This is the upright backbone of a film carriage that a small motor lifts, so every kilogram counts.

Datum, in mm: the mast's centreline (y to the right) and the top of the carriage's floor plate (z up).

- Floor and roof plates span y = -113 to 350, with inner faces at z = 0 and 582. Each is held by M6 screws at y = -70, 120 and 310, 6 behind this part's front face.
- The lift's bracket, in front, has M8 bolts at y = ±66, z = 315 and 535, reaching 10 into this part.
- A side sheet has M5 screws at z = 80, 285 and 495, into the left edge.
- A junction box on the rear has M4 screws at y = -93 and 3, z = 295.
- A cable plug 28 across must pass at (0, 520).
- It bears the carriage and a 20 kg roll, about 75 kg.
- 300 a year, indoors.

The whole carriage hangs on this plate, most of it by screws in the plate's edges, so threads set the thickness. In 12 mm an M6 thread in the edge keeps 3 mm of metal on each side, and the M8 bolts get the 10 mm they reach.

The same plate in steel would weigh about 25 kg. Aluminium 6061-T6 brings it to under 9 kg, and the lift motor is spared the difference. Strength isn't critical: 75 kg hanging some 100 mm behind the bracket pulls each upper bolt with only about 170 N.

The blank, 463 × 582 mm, is laser-cut. Its faces and edges are then drilled and tapped in a jig, which keeps the edge holes true to the floor and roof plates. The edge threads are 14 mm deep for M6 and 10 mm for M5. A 32 mm hole passes the plug, so the wired cable needn't be opened.

CAD program (CadQuery, mm):

```python
"""Back plate. x runs to the rear from its front face, y to the right from the mast's centreline,
z up from 40 below the top of the floor plate: heights here are 40 more than in the brief."""

import cadquery as cq

PITCH = {5: 0.8, 6: 1}
HEAD_SCREWS = [(y, z) for y in (-66, 66) for z in (355, 575)]
FEED = (0, 560)  # the carriage's cable: y, z
CAR_Y = (-113, 350)
FLOOR_Z = 40
ROOF_Z = 622
BACK_T = 12
MID_Z = (FLOOR_Z + ROOF_Z) / 2
SPINE_YS = (-70, 120, 310)
CHEEK_SCREWS = (120, 325, 535)
JUNCTION_AT = (-45, 335)
JUNCTION_HOLES = [(-48, 0), (48, 0)]
WAYS = {"+z": (0, 0, 1), "-z": (0, 0, -1), "-y": (0, -1, 0)}


def at(x=0, y=0, z=0, way="+z"):
    """A place whose z axis points that way."""
    return cq.Plane(origin=(x, y, z), xDir=(1, 0, 0), normal=WAYS[way]).location


def tapped(body, d, depth, places):
    """Blind threads that go down from each place, with the tap drill's run-out and point."""
    core, deep = round(d - PITCH[d], 1), depth + 3 * PITCH[d]
    thread = (
        cq.Workplane("XZ")
        .polyline([
            (0, 0.5),
            (d / 2, 0.5),
            (d / 2, -depth),
            (core / 2, -depth),
            (core / 2, -deep),
            (0, -deep - 0.3 * core),
        ])
        .close()
        .revolve(360, (0, 0, 0), (0, 1, 0))
        .val()
    )
    for place in places:
        body = body.cut(cq.Workplane(obj=thread.moved(place)))
    return body


plate = (
    cq.Workplane("YZ")
    .moveTo(sum(CAR_Y) / 2, MID_Z)
    .rect(CAR_Y[1] - CAR_Y[0], ROOF_Z - FLOOR_Z)
    .pushPoints(HEAD_SCREWS)
    .circle(8 / 2)
    .pushPoints([FEED])
    .circle(32 / 2)  # the carriage's plug passes
    .pushPoints([(JUNCTION_AT[0] + y, JUNCTION_AT[1] + z) for y, z in JUNCTION_HOLES])
    .circle(4 / 2)
    .extrude(BACK_T)
)
plate = tapped(plate, 6, 14, [at(BACK_T / 2, y, z, way) for y in SPINE_YS for z, way in ((FLOOR_Z, "-z"), (ROOF_Z, "+z"))])
plate = tapped(plate, 5, 10, [at(BACK_T / 2, CAR_Y[0], z, "-y") for z in CHEEK_SCREWS])

result = plate
```
